A tray guide is held by arms that can be shifted sideways and clamped. This part is the seat for one arm on the machine's frame.

- Frame: the top of a level tube, 50 mm wide with 10 mm corner radii and a 5 mm wall, which is too thin to thread for the bolts. The seat is welded to it.
- Arm: flat, 8 mm thick and 80 mm wide. Two M8 x 20 bolts with 1.6 mm washers clamp it from above. They stand 60 mm apart, across the tube.
- The outer bolt is over the tube's centreline, and the inner one 60 mm nearer the trays.
- Load: a tray caught on the guide hangs half its 25 kg on this arm, 308 mm from the point midway between the bolts.
- The guide is reset on site with one spanner.
- Make 24 a year.

The tube can't hold an M8 thread, so the seat must. It is an S235 plate, 100 x 80 x 15 mm, cut by laser with 3 mm corners and two M8 threads right through, 60 mm apart. With tapped holes, one spanner is enough.

The 80 mm side matches the arm. The 100 mm side leaves 20 mm beyond each bolt. The bolts reach 20 - 8 - 1.6 = 10.4 mm into the plate, so the outer one stops short of the tube below it.

A caught tray gives 123 N x 0.308 m = 38 N m, or about 630 N a bolt over 60 mm. That is little for M8.

The inner bolt lies 35 mm beyond the tube's side, so the plate works as a short bracket there. With some 690 N at 35 mm and a modulus of 3,000 mm³ it sees 8 MPa.

The model, in FreeCAD:

```python
"""Arm pad. Its underside lies on z = 0, midway between the bolts; the tube's centreline runs along y at x = 30, and the trays are toward -x."""

import FreeCAD as App
import Part
from FreeCAD import Vector

PLATE = 15
ARM_W = 80
ARM_BOLT = 30
ARM_PAD_L = 100

pad = Part.makeBox(ARM_PAD_L, ARM_W, PLATE, Vector(-ARM_PAD_L / 2, -ARM_W / 2, 0))
corners = [e for e in pad.Edges if abs(e.CenterOfMass.z - PLATE / 2) < 0.001]
pad = pad.makeFillet(3, corners)
for k in (-1, 1):
    pad = pad.cut(Part.makeCylinder(8 / 2, PLATE, Vector(k * ARM_BOLT, 0, 0)))

result = pad
Part.show(result)
```
